Close the rear of a square steel tube that holds a rubber spring, on a machine that works in mud and is hosed down.

- Seat: 45.2 mm square, corner radius 3.5 mm, 12 mm deep from the tube's end, with a 0.6 mm step at the bottom.
- Groove in the seat: 0.8 mm deep, from 8.5 to 11.5 mm inside the end, straight over the middle 28 mm of each side.
- A steel bar ends 13 mm inside the tube's end; do not touch it.
- Water must run out at the lowest side.
- Fits by hand, stays in, and comes out with a screwdriver. Nothing stands out behind the tube.
- 200 a year.

At 200 a year a mould does not pay, and powder printing forms undercuts freely, so the plug is printed in PA12.

It is an open box 44.8 mm square and 12 mm deep, with a 2 mm floor and 1.2 mm walls. Its rim stops on the step, 1 mm short of the bar.

Two barbs, 8 mm long and 0.8 mm high, sit on the top and bottom walls. A slit 34 mm long above the floor frees each of those walls to bend. To pass the seat each wall gives 0.6 mm. In the upper one, held at both ends, that is a strain of 12 × 1.2 × 0.6/34² = 0.75%, which nylon takes.

The lower barb has a square back and holds firmly. An 8 × 4 mm notch in the floor below it drains the plug and lets a screwdriver in, and a 0.8 mm chamfer on the wall behind the notch guides the blade. The upper barb has a 45° back, so it lets go once the lower one is free.

The rim of the lower wall stands 0.8 mm above the tube's floor, and a whole wall would keep water of that depth behind it, but for what seeps through the play. So a slot 3 mm wide cuts the lower wall from the rim to the slit, 2 mm to one side of the barb, and the water runs through it and along the slit to the notch. The barb's part of the wall bends from one end, 13 mm from the barb, with a strain of 1.5 × 1.2 × 0.6/13² = 0.64%, which nylon takes too.

CAD program (FreeCAD, mm):

```python
"""Tube plug. z = 0 is its outer face, flush with the tube's end; z points into the tube, and -y is down. Two barbs on slit walls keep it in. Through the drain notch a screwdriver slides under the lower one; the upper one lets go by its 45 degree back."""

import FreeCAD as App
import Part
from FreeCAD import Vector

SEAT, SEAT_R = 45.2, 3.5
PLUG_DEPTH, PLUG_FLOOR, PLUG_WALL, PLUG_PLAY, PLUG_FLOAT = 12, 2, 1.2, 0.4, 0.3
CATCH_FROM = 8.5
CATCH_W = 3
BARB_LENGTH, BARB_HEIGHT, BARB_LAND, SLIT_LENGTH, SLIT_W = 8, 0.8, 0.5, 34, 1.5
SILL_SLOT_W, SILL_SLOT_AT = 3, 7.5  # lets water through the lower wall, 2 mm beside the barb
DRAIN_W, DRAIN_H, PRY_CHAMFER = 8, 4, 0.8


def box(length, width, height, x=0, y=0, z=0):
    """A box centred on x and y that stands on z."""
    return Part.makeBox(length, width, height, Vector(x - length / 2, y - width / 2, z))


def rounded_box(width, radius, height, z=0):
    """A square box with rounded upright edges."""
    block = box(width, width, height, z=z)
    return block.makeFillet(radius, [e for e in block.Edges if e.BoundBox.ZLength > height / 2])


def prism(points, length):
    """A profile of (y, z) points, extruded along x, centred on x = 0."""
    corners = [Vector(-length / 2, y, z) for y, z in points]
    return Part.Face(Part.makePolygon(corners + corners[:1])).extrude(Vector(length, 0, 0))


side, ledge, wall_from = SEAT - PLUG_PLAY, CATCH_FROM + PLUG_FLOAT, PLUG_FLOOR + SLIT_W

plug = rounded_box(side, SEAT_R, PLUG_DEPTH)
plug = plug.cut(rounded_box(side - 2 * PLUG_WALL, SEAT_R - PLUG_WALL, PLUG_DEPTH, PLUG_FLOOR))

for way, crest in ((-1, ledge), (1, ledge + BARB_HEIGHT)):
    root, tip = way * side / 2, way * (side / 2 + BARB_HEIGHT)
    barb = [(root, ledge), (tip, crest), (tip, crest + BARB_LAND), (root, CATCH_FROM + CATCH_W)]
    plug = plug.fuse(prism(barb, BARB_LENGTH))

plug = plug.cut(box(SLIT_LENGTH, SEAT, SLIT_W, z=PLUG_FLOOR))
plug = plug.cut(box(SILL_SLOT_W, 4 * PLUG_WALL, PLUG_DEPTH, SILL_SLOT_AT, -side / 2, PLUG_FLOOR))
plug = plug.cut(box(DRAIN_W, 2 * DRAIN_H, PLUG_FLOOR, y=-side / 2))
pry = [(-side / 2, wall_from), (PRY_CHAMFER - side / 2, wall_from), (-side / 2, wall_from + PRY_CHAMFER)]
plug = plug.cut(prism(pry, DRAIN_W))

result = plug.removeSplitter()
Part.show(result)
```
